The electronics of an underwater vehicle sit in a dry tube at up to 100 m depth in sea water, under 1.0 MPa from outside. Two clamps hold it on a diameter of 120 mm. Each end takes a plug whose collar bears on the tube's end, and the collars are 300 mm apart. Measured from that end, the plug is 114.2 mm in diameter for its first 8.5 mm, then 112.8 mm down to 24 mm. It carries two O-rings of 2.5 mm cord at 13 and 19 mm, on a groove root of 108.8 mm. Four M3 countersunk screws hold it, 6 mm from the end and 45 degrees off the vertical. A bulkhead of 111 mm must slide through. The need is 100 a year.

The bulkhead and the clamps leave room for a bore of 112 mm and a wall of 4 mm. Under 1.0 MPa that wall carries 1.0 · 120 / 8 = 15 MPa, far below what 6061-T6 bears. Pressed from outside, a thin tube buckles before it yields: with a modulus of 69 000 MPa, and no help from the plugs, this one does so at about 2 · 69 000 · (4 / 120)³ = 5.1 MPa, five times the load. Drawn tube of that size needs turning only at its ends, and hard anodising protects it from the sea.

Drawn bores are not true enough for O-rings, so each end is bored to a land of 113 mm. The gap to the groove root is then 2.1 mm, which squeezes the cord by about 17%.

Outside the land the mouth widens to 114.4 mm. The O-rings, 113.8 mm over the cord, pass the screw holes there without being cut. A 2 mm cone then leads them onto the land. The mouth's wall is still 2.8 mm, enough to sink the M3 heads and leave about 0.9 mm of straight hole.

The model, in CadQuery:

```python
"""Control tube."""

import math
import cadquery as cq

HULL_D = 120
HULL_BORE = 112
HULL_LAND = 113
HULL_FRONT, HULL_REAR = -165, 135
PLUG = 24
PLUG_SCREW_AT = 6
PLUG_SCREW_ANGLES = (45, 135, 225, 315)
MOUTH_STEP, MOUTH_DEPTH = 0.7, 8.7  # a tube's mouth is wider than its land, so that the O-rings pass the screws' holes without touching
CLEAR = {2.5: 2.9, 3: 3.4, 4: 4.5, 5: 5.5, 6: 6.6}
SINK = {2.5: 5.6, 3: 6.72, 4: 8.96, 5: 11.2}  # ISO 10642 heads


def polar(r, degrees):
    return r * math.cos(math.radians(degrees)), r * math.sin(math.radians(degrees))


def hull_bore():
    """From the tube's end inward: mouth, lead-in, sealing land, and the tube as drawn."""
    mouth = HULL_LAND / 2 + MOUTH_STEP
    return [(mouth + 0.4, 0), (mouth, 0.4), (mouth, MOUTH_DEPTH), (HULL_LAND / 2, MOUTH_DEPTH + 2), (HULL_LAND / 2, PLUG + 1), (HULL_BORE / 2, PLUG + 2)]


HULL_LENGTH = HULL_REAR - HULL_FRONT

tube = (
    cq.Workplane("XZ")
    .polyline([(HULL_D / 2, 0), (HULL_D / 2, HULL_LENGTH), *[(r, HULL_LENGTH - z) for r, z in hull_bore()], *reversed(hull_bore())])
    .close()
    .revolve(360, (0, 0, 0), (0, 1, 0))
)

for a in PLUG_SCREW_ANGLES:
    outward = cq.Plane(origin=(*polar(HULL_D / 2, a), 0), xDir=(0, 0, 1), normal=(*polar(1, a), 0))
    tube = (
        tube.copyWorkplane(cq.Workplane(outward))
        .pushPoints([(PLUG_SCREW_AT, 0), (HULL_LENGTH - PLUG_SCREW_AT, 0)])
        .cskHole(CLEAR[3], SINK[3] + 2 * 0.2, 90, depth=5)
    )

result = tube
```
